An iron gear case on a robot's shoulder needs a cover that carries the outer bearings and the motor. Datum: main shaft axis and joint face; x rearward, y up, z outward, in mm.

- The case's rim has ten M8 threads, at (±80.3, 95.8), (0, 125), (−123.8, 17.4), (−103.6, −69.9), (130, 33), (209, −101), (150, −233), (48, −231) and (−1, −165), and 8 mm dowels at (−109.3, 60.6) and (118, −233).
- Main taper bearing: 110 outside, z 0 to 20. A cap with a shim presses on it from outside, held by three M6 screws at (70.5, 18.9), (−51.6, 51.6) and (−18.9, −70.5).
- Pinion bearings: 35 × 11 from z 0, at (75.0, −75.0) and (140.8, −70.0); about 4 kN each at most.
- Motor: 6 kg, axis (135.8, −135.8), 80 mm pilot, four M8 screws on a 120 mm circle, at 0°, 90°, 180° and 270° from x. Its shaft projects 52 and must end at z −20.
- Motor cables cross at (193.7, −193.7), through 25 mm.
- Hot oil inside, sticky mist outside. 1,200 a year.

The cover is grey iron like the case, so the bearing centres grow together when the oil warms. It is sand-cast, then machined from both sides.

The motor's shaft length puts its flange at z 32, so a square pad rises there above the general top at z 18. An O-ring groove round the pilot keeps the oil in.

The main bearing's seat runs right through. The cap can then press the outer ring inward, and its shim sets the preload. The pinion seats are 11.3 mm deep, 0.3 mm more than their bearings, so closing the cover cannot clamp them.

Between the bosses the wall is 9 mm. Every rim screw stands in solid metal with its head sunk 9 mm, which leaves 9 mm underneath. Four M12 holes take oil plugs, and two M8 threads take handles for lifting the cover off.

CAD program (FreeCAD, mm):

```python
"""Arm case cover. Here z runs outward from the main shaft's inner end, so the joint face lies at z = 105."""

import math
import FreeCAD as App
import Part
from FreeCAD import Vector

ORIGIN, X_AXIS, Z_AXIS = Vector(0, 0, 0), Vector(1, 0, 0), Vector(0, 0, 1)


def polar(radius, angle, centre=(0, 0)):
    return (centre[0] + radius * math.cos(math.radians(angle)), centre[1] + radius * math.sin(math.radians(angle)))


def circle_of(radius, count, start=0, centre=(0, 0)):
    return [polar(radius, start + 360 * k / count, centre) for k in range(count)]


def corners(x, y, centre=(0, 0)):
    return [(centre[0] + i * x, centre[1] + j * y) for i, j in ((1, 1), (-1, 1), (-1, -1), (1, -1))]


def heading(a, b):
    return math.degrees(math.atan2(b[1] - a[1], b[0] - a[0]))


def apart(a, b):
    """The centre distance of two spur gears."""
    return a[0] * (a[1] + b[1]) / 2


def between(a, to_a, b, to_b, side):
    """The point at the given distances from a and b, left (1) or right (-1) of the line from a to b."""
    span = math.dist(a, b)
    return polar(to_a, heading(a, b) + side * math.degrees(math.acos((to_a**2 + span**2 - to_b**2) / (2 * to_a * span))), a)


def rounded(points, radius):
    return [(x, y, radius) for x, y in points]


def draft(height):
    return abs(height) * math.tan(math.radians(DRAFT))


PITCH = {6: 1, 8: 1.25, 12: 1.75}
TAP_DRILL = {6: 5, 8: 6.8, 12: 10.2}
DRAFT = 1.5
LEAD_IN = 0.4
EDGE_BREAK = 0.8
STOCK = 3  # on the machined faces of castings
CORD, GROOVE_W, GROOVE_DEPTH = 2, 3, 1.5  # O-rings in faces, squeezed by a quarter
END_PLAY = 0.3
SHOULDER_H = 475
BEARINGS = {"NJ202": (15, 35, 11)}  # bore, outside, width
MAIN_GEAR, OUTPUT_PINION, LAY_WHEEL, LAY_PINION = (2, 92), (2, 14), (1.5, 71), (1.5, 17)  # module, teeth
LAST_STAGE, LAY_STAGE = apart(MAIN_GEAR, OUTPUT_PINION), apart(LAY_WHEEL, LAY_PINION)
JOINT, COVER_TOP, HUB_TOP, MOTOR_FACE = 105, 123, 125, 137
COVER_BEARING = "NJ202"
MOTOR_SQUARE = rounded(corners(42.5, 42.5), 10)
MOTOR_PILOT = 80
POWER_SOCKET = (82, -12)
MOTOR_RING = 88
WAIST_AT = 105  # height of the waist's shaft above the pedestal; it serves here only to find the case's foot
DECK_TOP = WAIST_AT + COVER_TOP

CASE_FOOT = DECK_TOP - SHOULDER_H
CASE = [(0, 0, 138), (-108, -244, -120), (37, CASE_FOOT + 14, 19), (203, CASE_FOOT + 14, 19), (152, -78, 70)]
TRAIN_ANGLE = -45
CASE_OUTPUT, CASE_MOTOR = polar(LAST_STAGE, TRAIN_ANGLE), polar(192, TRAIN_ANGLE)
CASE_LAY = between(CASE_OUTPUT, LAY_STAGE, CASE_MOTOR, LAY_STAGE, 1)
TUNNEL, TUNNEL_D = polar(POWER_SOCKET[0], TRAIN_ANGLE, CASE_MOTOR), 25  # the motor's cables pass through the case
RIM_ANGLES = (50, 90, 130, 172, 214)
RIM_BOLTS = [polar(125, a) for a in RIM_ANGLES] + [(130, 33), (209, -101), (150, -233), (48, -231), (-1, -165)]
RIM_DOWELS, COVER_TAPS, BOLT_LAND = [polar(125, 151), (118, -233)], [polar(123, 66), (198, -69)], 28  # the blind taps take the handles that lift the cover off
RIM_COUNTERBORE, CAP_SCREWS = 15, circle_of(73, 3, 15)
RIM_LIPS = [polar(2, outward, at) for at, outward in zip(RIM_BOLTS[-1:] + RIM_BOLTS, (216, *RIM_ANGLES, 40, 0))]
OIL_PLUGS = [polar(104, 72), polar(100, 184), (85, -205), (174, -50)]


def outline(discs, z, inset=0.0):
    """A closed line drawn anticlockwise round discs (x, y, radius); a negative radius is a hollow corner."""
    discs = [(x, y, r - inset) for x, y, r in discs]
    normals = [heading(a, b) - math.degrees(math.acos((a[2] - b[2]) / math.dist(a[:2], b[:2]))) for a, b in zip(discs, discs[1:] + discs[:1])]
    edges = []
    for k, (a, b) in enumerate(zip(discs, discs[1:] + discs[:1])):
        sweep_angle = (normals[k] - normals[k - 1]) % 360 - 360 * (a[2] < 0)
        edges.append(Part.Arc(*(Vector(*polar(a[2], normals[k - 1] + sweep_angle * f, a), z) for f in (0, 0.5, 1))).toShape())
        edges.append(Part.LineSegment(Vector(*polar(a[2], normals[k], a), z), Vector(*polar(b[2], normals[k], b), z)).toShape())
    return Part.Wire(edges)


def drafted(discs, root, tip, inset=0.0, edge=0.0):
    """A body that narrows by the draft from root to tip, where its edge may be rounded."""
    body = Part.makeLoft([outline(discs, root, inset), outline(discs, tip, inset + draft(tip - root))], True, True)
    if not edge:
        return body
    rim = [e for e in body.Edges if abs(e.CenterOfMass.z - tip) < 1e-4]
    return body.makeFillet(edge, rim)


def spun(points):
    """A body of revolution about z, from points (radius, z)."""
    profile = Part.makePolygon([Vector(r, 0, z) for r, z in points + points[:1]])
    return Part.Face(profile).revolve(ORIGIN, Z_AXIS, 360)


def bosses(points, d, root, tip, edge=0.0):
    """Drafted round bosses, d across at the tip."""
    back = math.copysign(edge, root - tip)
    end = [(d / 2, tip + back), (d / 2 - edge, tip)] if edge else [(d / 2, tip)]
    boss = spun([(0, root), (d / 2 + draft(tip - root), root), *end, (0, tip)])
    return [boss.translated(Vector(x, y, 0)) for x, y in points]


def holes(kind, d, depth, z, points, up=True):
    """Tools for a drill, tap, ream, seat, pocket, groove or sink, down from a face at z that looks up, or else down."""
    r, point = d / 2, math.tan(math.radians(20))
    if kind == "tap":
        core, pilot_depth = TAP_DRILL[d] / 2, depth + 3 * PITCH[d]
        side = [(r, -depth), (core, -depth), (core, -pilot_depth), (0, -pilot_depth - core * point)]
    elif kind == "ream":
        side = [(r, -depth), (r - 0.1, -depth), (r - 0.1, -depth - 1), (0, -depth - 1 - (r - 0.1) * point)]
    elif kind == "drill":
        side = [(r, -depth), (0, -depth - r * point)]
    elif kind == "sink":
        side = [(0, -r)]
    else:
        side = [(r, -depth), (0, -depth)]
    mouth = [(r + LEAD_IN, 0), (r, -LEAD_IN)] if kind in ("seat", "ream") else [(r, 0)]
    inner, outer = r - GROOVE_W / 2, r + GROOVE_W / 2
    tool = spun([(inner, 0), (outer, 0), (outer, -depth), (inner, -depth)] if kind == "groove" else [(0, 0), *mouth, *side])
    if not up:
        tool = tool.rotated(ORIGIN, X_AXIS, 180)
    return [tool.translated(Vector(x, y, z)) for x, y in points]


def blind_seats(name, z, points, play=0):
    """Seats for a bearing in a face that looks down, their floors relieved for the inner ring."""
    bore, outside, width = BEARINGS[name]
    return [holes("seat", outside, width + play, z, points, up=False),
            holes("pocket", round(0.8 * outside), 1, z + width + play, points, up=False)]


def motor_seat(z, at, turn):
    return [holes("seat", MOTOR_PILOT, 4, z, [at]), holes("groove", MOTOR_RING + CORD, GROOVE_DEPTH, z, [at]),
            holes("pocket", 36, MOTOR_FACE - JOINT - 3.5, z - 4, [at]), holes("tap", 8, 12, z, circle_of(60, 4, 45 + turn, at))]


def cover_cuts():
    """What mills, drills, taps, reamers and boring tools take away, one pattern after the other."""
    cap_land = [disc for screw in CAP_SCREWS for disc in ((*screw, 13), (0, 0, 72))]
    return [holes("drill", 9, 21, JOINT - STOCK, RIM_BOLTS, up=False),
            [Part.makeBox(1800, 1800, STOCK + 0.5, Vector(-900, -900, JOINT - STOCK - 0.5))],
            holes("ream", 8, 11, JOINT, RIM_DOWELS, up=False),
            holes("drill", TUNNEL_D, 18, JOINT, [TUNNEL], up=False),
            holes("seat", 110, HUB_TOP + STOCK - JOINT + 0.5, JOINT, [(0, 0)], up=False),
            *blind_seats(COVER_BEARING, JOINT, [CASE_OUTPUT, CASE_LAY], play=END_PLAY),
            [Part.makeBox(1800, 1800, STOCK + 0.5, Vector(-900, -900, MOTOR_FACE))],
            *motor_seat(MOTOR_FACE, CASE_MOTOR, TRAIN_ANGLE),
            [Part.Face(outline(cap_land, HUB_TOP)).extrude(Vector(0, 0, STOCK + 0.5))],
            holes("tap", 6, 12, HUB_TOP, CAP_SCREWS),
            holes("pocket", RIM_COUNTERBORE, 9, COVER_TOP, RIM_BOLTS),
            holes("pocket", 20, 1, COVER_TOP, OIL_PLUGS),
            holes("sink", RIM_COUNTERBORE + 2 * EDGE_BREAK, 0, COVER_TOP, RIM_BOLTS),
            holes("sink", TUNNEL_D + 2 * EDGE_BREAK, 0, COVER_TOP, [TUNNEL]),
            holes("sink", RIM_COUNTERBORE + 1.5, 0, COVER_TOP, RIM_LIPS),
            holes("tap", 12, 9, COVER_TOP - 1, OIL_PLUGS),
            holes("tap", 8, 9, COVER_TOP, COVER_TAPS)]


def cover_room():
    room = drafted([(0, 0, 116), (-108, -244, -142), (66, -210, 12), (150, -210, 12), (152, -78, 44)], JOINT - STOCK, COVER_TOP - 9, edge=3)
    room = room.cut(drafted([(0, 0, 82), (*CASE_MOTOR, 72), (*CASE_LAY, 30)], COVER_TOP, JOINT - STOCK))
    # the seams of the bolt lands are turned outward, into the wall
    points = RIM_BOLTS + COVER_TAPS
    lands = [land.rotated(Vector(*at, 0), Z_AXIS, heading((0, 0), at))
             for land, at in zip(bosses(points, BOLT_LAND, COVER_TOP, JOINT - STOCK - 1), points)]
    return room.cut(lands)


def cover_skin():
    low = JOINT - STOCK
    cover = drafted(CASE, low, COVER_TOP, edge=13)
    hub = spun([(0, COVER_TOP - 1), (92, COVER_TOP - 1), (70, HUB_TOP + 2), (0, HUB_TOP + 2)])
    cover = cover.fuse(hub)
    cover = cover.fuse(bosses(CAP_SCREWS, 20, COVER_TOP - 1, HUB_TOP + STOCK) + bosses([CASE_OUTPUT], 58, COVER_TOP - 1, COVER_TOP + 12, edge=3))
    motor = drafted(MOTOR_SQUARE, COVER_TOP - 3, MOTOR_FACE + STOCK, -0.5)
    cover = cover.fuse(motor.rotated(ORIGIN, Z_AXIS, TRAIN_ANGLE).translated(Vector(*CASE_MOTOR, 0))).removeSplitter()
    return cover.cut(bosses([(0, 0)], 102, HUB_TOP + STOCK, low))


result = cover_skin().cut(cover_room())
for tools in cover_cuts():
    result = result.cut(tools)
Part.show(result)
```
